Behind the turning axis of a welding robot, a motor and its cables stand on a cast platform. This guard keeps spatter and knocks off them from the rear.

- The platform's back edge lies between 179 and 211 mm above the floor. It is flat for 60 mm in the middle, then curves forward on both sides at a radius of 190.
- The flat has two M6 threads, 36 apart, at height 195.
- The guard must stand at least 50 above the platform's top.
- Other parts begin 160 to either side of the middle.
- It must take a 200 N push or pull at its top edge.
- Dark paint finish to match the other guards; 200 a year.

The guard follows the platform's edge, so it needs one bent sheet and no frame. It is 4 mm mild steel, laser-cut, with both wings rolled, then powder coated. No tool has to be made for it.

The middle stays flat for 60 mm, where the two screws sit. Each wing is rolled to 190 inside and lies against the casting. It runs through 38°, which makes the guard 299 wide, inside the 320 available.

It reaches from 184 to 272, which is 61 above the platform. Pushed with 200 N at the top, the sheet sees 200 × 61 / 797 = 15 MPa even if it is counted as flat; the curve makes it stiffer still. Pulled back, it pivots on its lower edge, 11 below the screws, and loads them with 200 × 88 / 11 = 1.6 kN together. Two M6 hold that easily.

The sheet itself is weakest when a wing is pulled back at its end, 131 from the nearer screw, as nothing else holds it there. Beside that screw it is 88 high, less the 6.6 hole, and sees 200 × 131 / (81.4 × 4² / 6) = 121 MPa, with some twist on top. Mild steel yields at 235, so nearly half of its strength is in hand. A 3 mm sheet would see 215 MPa there, which leaves almost nothing for the twist.

CAD program (build123d, mm):

```python
"""Rear guard. Flat in the middle, rolled toward both sides."""

import math
from collections import namedtuple
from build123d import *

GUARD_BACK = -235
GUARD_THICK = 4
GUARD_FOOT = 184
GUARD_TOP = 272
GUARD_FLAT, GUARD_RADIUS, GUARD_ANGLE = 30, 190, 38
Tapped = namedtuple("Tapped", "up level spots d thread through", defaults=(False,))
WAYS = {s + a: Vector(*(int(s + "1") * (a == b) for b in "XYZ")) for s in "+-" for a in "XYZ"}
CLEAR = {3: 3.4, 4: 4.5, 5: 5.5, 6: 6.6, 8: 9, 10: 11, 12: 13.5, 16: 18}  # ISO 273, medium, except M16, which has 17.5 there


def point(up, level, spot=(0, 0)):
    k = "XYZ".index(up[1])
    return Vector(*spot[:k], level, *spot[k:2])


def on(up, level, spot=(0, 0)):
    """The plane of a face, its normal pointing out of the metal."""
    return Plane(point(up, level, spot), x_dir=(0, 1, 0) if up[1] == "X" else (1, 0, 0), z_dir=WAYS[up])


def polar(radius, angle, centre=(0, 0)):
    return centre[0] + radius * math.cos(math.radians(angle)), centre[1] + radius * math.sin(math.radians(angle))


def rod(d, axis, start, end, spot=(0, 0)):
    return Solid.make_cylinder(d / 2, abs(end - start), on("+" + axis, min(start, end), spot))


def bend(centre, radius, thick, start, end):
    """The section of a sheet's bend: radius inside, from one angle to another."""
    arcs = [Edge.make_three_point_arc(*(polar(r, a, centre) for a in (start, (start + end) / 2, end))) for r in (radius, radius + thick)]
    return Face(Wire([*arcs, *(Edge.make_line(arcs[0] @ t, arcs[1] @ t) for t in (0, 1))]))


REAR_GUARD_SCREWS = Tapped("-X", GUARD_BACK, [(-18, 195), (18, 195)], 6, 12)

with BuildPart() as guard:
    with BuildSketch(Plane.XY.offset(GUARD_FOOT)):
        with Locations((GUARD_BACK - GUARD_THICK / 2, 0)):
            Rectangle(GUARD_THICK, 2 * GUARD_FLAT)
        for side in (1, -1):
            add(bend((GUARD_BACK + GUARD_RADIUS, side * GUARD_FLAT), GUARD_RADIUS, GUARD_THICK, *sorted((180, 180 - side * GUARD_ANGLE))))
    extrude(amount=GUARD_TOP - GUARD_FOOT, dir=(0, 0, 1))
    add([rod(CLEAR[6], "X", GUARD_BACK - 5, GUARD_BACK + 1, spot) for spot in REAR_GUARD_SCREWS.spots], mode=Mode.SUBTRACT)

result = guard.part
```
